This part closes the underside of a camera head and joins it to a round mast; 60 are needed a year. Measured from the mast's axis and top face, the mast is 100 mm across and its end plate has a 36 mm cable hole and three M6 threads on a 70 mm circle. The head's 3 mm shell has a flat underside 22 mm up with a 130 mm mouth, and a 40 mm square fan with a 37 mm bore and screws at 32 mm pitch stands 25 mm up, centred 40 mm off the axis, midway between two of the threads, and blowing upward. Three pillars inside the head stand on this part and clamp it down with M6 studs in those threads. Two litres of outside air a second must reach the fan through a foam strip, 8 mm high and 115 mm across, round the mast, and leave on the far side, with no vent visible from the side. Someone may push the head sideways with 200 N, 189 mm up.

The air path decides the process. Socket, cone, ribs and a roofed duct have to be one piece full of undercuts, and at 60 a year that means sintering it in PA12, then filling and painting it.

A socket with 0.7 mm of play all round slips over the mast, and a 4 mm floor rests on the end plate. The push gives 200 x 0.189 = 38 N m, so the most loaded of the three M6 studs pulls 2 x 38 / (3 x 0.035) = 720 N.

Twelve 3 mm ribs join the socket to the outer cone. A roof over 150 degrees of the gap makes the intake under the fan, and the rest is the outlet. The intake's mouth is about 1,050 mm2, so air enters at 1.9 m/s; just above the foam the way narrows to about 500 mm2. It is narrowest higher up, where the two outer corners of the fan's seat reach down into the duct: about 110 mm2 is left beside each, and with the 100 mm2 between the two ribs under the fan that makes 320 mm2, or 6.3 m/s. Before the part is made, these corners must be cut to end 12 mm under the fan, which still holds the screw and widens the way to about 490 mm2. A raised rim, 129.8 mm across, centres the shell's mouth, and the cone hides the gap from the side.

CAD program (FreeCAD, mm):

```python
"""Head base. The cone under the head's shell, on ribs round the socket for the mast. The gap between cone and mast lets air in under the fan, and out on the far side. The mast's top face lies at z = 1000."""

import math
import FreeCAD as App
import Part
from FreeCAD import Vector


def sin(degrees):
    return math.sin(math.radians(degrees))


def cos(degrees):
    return math.cos(math.radians(degrees))


def polar(radius, degrees):
    return radius * cos(degrees), radius * sin(degrees)


def spread(diameter, count, first=0):
    return [polar(diameter / 2, first + k * 360 / count) for k in range(count)]


CLEAR = {3: 3.4, 4: 4.5, 5: 5.5, 6: 6.6, 8: 9, 10: 10.2}
TAPPING_L = 9.5
TAPPING_PILOT = 2.3
SHELL = 3
BOND = 0.1
MAST_D = 100
MAST_TOP = 1000
PLUG_BORE = 36
PLUG_PCD = 70
SOCKET_PLAY = 0.7
HEAD_BASE, HEAD_BASE_R, HEAD_LINE = (60, 978), 8, [(79, 1022), (86, 1040), (100, 1105), (107.2, 1164), (111, 1241)]  # radius, height
HEAD_MOUTH_D = 130
HEAD_FLOOR = 4
AIR_FILTER = (115, 8)
BASE_RIBS = 12
INTAKE_ARC = 150
FAN, FAN_BORE, FAN_AT, FAN_SCREWS = (40, 20), 37, (40, 150), [(-16, -16), (16, 16)]  # square, height; radius, angle
ORIGIN, UP, DOWN = Vector(0, 0, 0), Vector(0, 0, 1), Vector(0, 0, -1)


def on(points, z=0, frame=App.Placement()):
    """Places at these x and y, at height z of a frame."""
    return [frame.multVec(Vector(x, y, z)) for x, y in points]


def half_section(*corners):
    """An outline of radius and height, to be turned about z."""
    points = [Vector(r, 0, z) for r, z in corners]
    return Part.Face(Part.makePolygon(points + points[:1]))


def bore(diameter, depth, places):
    """Holes from each place along -z."""
    return [Part.makeCylinder(diameter / 2, depth, place, DOWN) for place in places]


PLUG_SCREWS = spread(PLUG_PCD, 3, 90)
FAN_PLACE = App.Placement(ORIGIN, App.Rotation(UP, FAN_AT[1])) * App.Placement(Vector(FAN_AT[0], 0, HEAD_LINE[0][1] + SHELL), App.Rotation())

(r0, z0), (r1, z1), socket, mouth = HEAD_BASE, HEAD_LINE[0], MAST_D / 2 + SOCKET_PLAY, HEAD_MOUTH_D / 2 - BOND
gap, low, floor, top = AIR_FILTER[0] / 2, z0 + AIR_FILTER[1], MAST_TOP + HEAD_FLOOR, z1 + SHELL
in_cone = lambda z: (r0 - 1.5 + (r1 - r0 - 1.5) * (z - z0) / (z1 - z0 - 1), z)
intake = FAN_AT[1] - INTAKE_ARC / 2

# the cone's rounded foot, from the gap to the slope
lean = math.atan2(r1 - 1.5 - r0, z1 - 1 - z0)
round_r = r0 - HEAD_BASE_R * math.tan((math.pi / 2 - lean) / 2)
round_z = z0 + HEAD_BASE_R
first, last = -math.acos((gap - round_r) / HEAD_BASE_R), -lean
foot = [Vector(round_r + HEAD_BASE_R * math.cos(a), 0, round_z + HEAD_BASE_R * math.sin(a)) for a in (first, (first + last) / 2, last)]

corners = [(r1 - 1.5, z1 - 1), (r1 - 2.5, z1), (mouth, z1), (mouth, top), (mouth - SHELL, top), (mouth - SHELL, z1 - SHELL), (r1 - 5.5, z1 - SHELL),
           (r0 + 0.3, low), (gap, low)]
side = Part.makePolygon([foot[2]] + [Vector(r, 0, z) for r, z in corners] + [foot[0]])
side = Part.Face(Part.Wire([Part.Arc(*foot).toShape()] + side.Edges))
base = side.revolve(ORIGIN, UP, 360)

parts = [half_section((socket + 1, low), (socket + SHELL, low), (socket + SHELL, floor), (PLUG_BORE / 2, floor), (PLUG_BORE / 2, MAST_TOP), (socket, MAST_TOP), (socket, low + 1)).revolve(ORIGIN, UP, 360)]

for k in range(BASE_RIBS):  # those at the intake's ends rise to its roof
    if k in (0, INTAKE_ARC * BASE_RIBS / 360):
        rib = half_section((socket + 2, low), in_cone(low), in_cone(z1 - 2), (mouth - 1, z1 - 2), (mouth - 1, top), (socket + 2, top))
    else:
        rib = half_section((socket + 2, low), in_cone(low), in_cone(floor), (socket + 2, floor))
    rib = rib.extrude(Vector(0, SHELL, 0)).translated(Vector(0, -SHELL / 2, 0))
    parts.append(rib.rotated(ORIGIN, UP, intake + k * 360 / BASE_RIBS))

roof = half_section((socket, floor), (socket + SHELL, floor), (socket + SHELL, z1), (mouth - 1, z1), (mouth - 1, top), (socket, top))
parts.append(roof.revolve(ORIGIN, UP, INTAKE_ARC).rotated(ORIGIN, UP, intake))

# the fan's seat, open to the intake
seat = Part.makeBox(FAN[0], FAN[0], top - floor, Vector(-FAN[0] / 2, -FAN[0] / 2, floor - top))
parts.append(seat.transformed(FAN_PLACE.toMatrix()))
opening = Part.makeBox(FAN[0] / 2, 24, top - floor - SHELL, Vector(0, -12, floor - top))

base = base.multiFuse(parts).removeSplitter()

holes = [opening.transformed(FAN_PLACE.toMatrix())]
holes += bore(FAN_BORE, top - floor, [FAN_PLACE.Base])
holes += bore(TAPPING_PILOT, TAPPING_L, on(FAN_SCREWS, 0, FAN_PLACE))
holes += bore(CLEAR[6], HEAD_FLOOR, on(PLUG_SCREWS, floor))
for hole in holes:
    base = base.cut(hole)

result = base.removeSplitter()
Part.show(result)
```
